Leads run through the middle of a robot joint, where a hollow motor shaft spins at up to 3000 rpm. This part keeps them off it. Take the output flange's outer face as zero. The flange is 6 mm thick with a 23 mm bore, and the part turns with it. From 6 to 90 mm the drive and its circuit board leave a 24 mm bore. An encoder ring, 21 mm bore and 6 mm long with a set screw, must sit from 92.35 to 98.35 mm and run true with the flange. Four leads up to 2.1 mm thick pass through, and a nylon bush for an 18 mm hole lines each mouth. Three joints per robot make 300 a year.

Between spinning bore and leads there is room for one thin wall, so this is a turned 6061 tube, 22 mm outside and 18 mm inside. That leaves 1 mm of air to the 24 mm bore and takes the bushes directly.

One end has a 30 mm collar, 3 mm thick, that stops against the flange's outer face and so sets the depth. Next to it a 23.04 mm seat, 6 mm long, is pressed into the 23 mm bore; the grip holds the tube without screws. The seat is wider than the tube beyond it, so the long part slides through the flange freely.

At the far end the diameter drops to 20.98 mm at 92.35 mm. The encoder ring stops on that shoulder, and the tube ends level with it. Both seats are turned in the first chucking, because any runout between them would show up as an error in the joint's angle. The total length is 101.35 mm.

The model, in CadQuery:

```python
"""Large cable tube. The flange's outer face, the brief's zero, lies at z = -60.85, and z points toward the encoder ring."""

import cadquery as cq

LEAD = 0.5  # lead-in chamfer
PRESS = 0.02
STANDOFF = 12
OUTPUT_RING = 6
TUBE_COLLAR = 3

out = 74.85
spigot_l = 14
ring_seat = 21
tube_collar = 30
floor = 6
stack = (-19, -1)
winding = 5
tube = (22, 18)

floor_z = spigot_l + floor - out  # the back of the output flange
shield = stack[1] + winding + 1.5  # underside of the motor can's end wall
bearing_z = shield + 1
can_top = bearing_z + 9
board_z = can_top + STANDOFF
tube_top = board_z + 10


def cable_tube():
    """Pressed into the output flange up to its collar; the output's encoder ring sits on the shoulder at its top."""
    (d, bore), cup, ring = tube, spigot_l - out, tube_top - OUTPUT_RING
    press_d = d + 1 + 2 * PRESS
    seat_d = ring_seat - PRESS
    return (
        cq.Workplane("XZ")
        .polyline([
            (bore / 2, cup - TUBE_COLLAR),
            (tube_collar / 2, cup - TUBE_COLLAR),
            (tube_collar / 2, cup),
            (press_d / 2, cup),
            (press_d / 2, floor_z),
            (d / 2, floor_z + 1),
            (d / 2, ring),
            (seat_d / 2, ring),
            (seat_d / 2, tube_top),
            (bore / 2, tube_top),
        ])
        .close()
        .revolve(360, (0, 0, 0), (0, 1, 0))
        .faces("<Z").edges().chamfer(LEAD)
        .faces(">Z").edges(cq.selectors.RadiusNthSelector(-1)).chamfer(0.2)
        .faces(">Z").edges(cq.selectors.RadiusNthSelector(0)).chamfer(0.3)
    )


result = cable_tube()
```
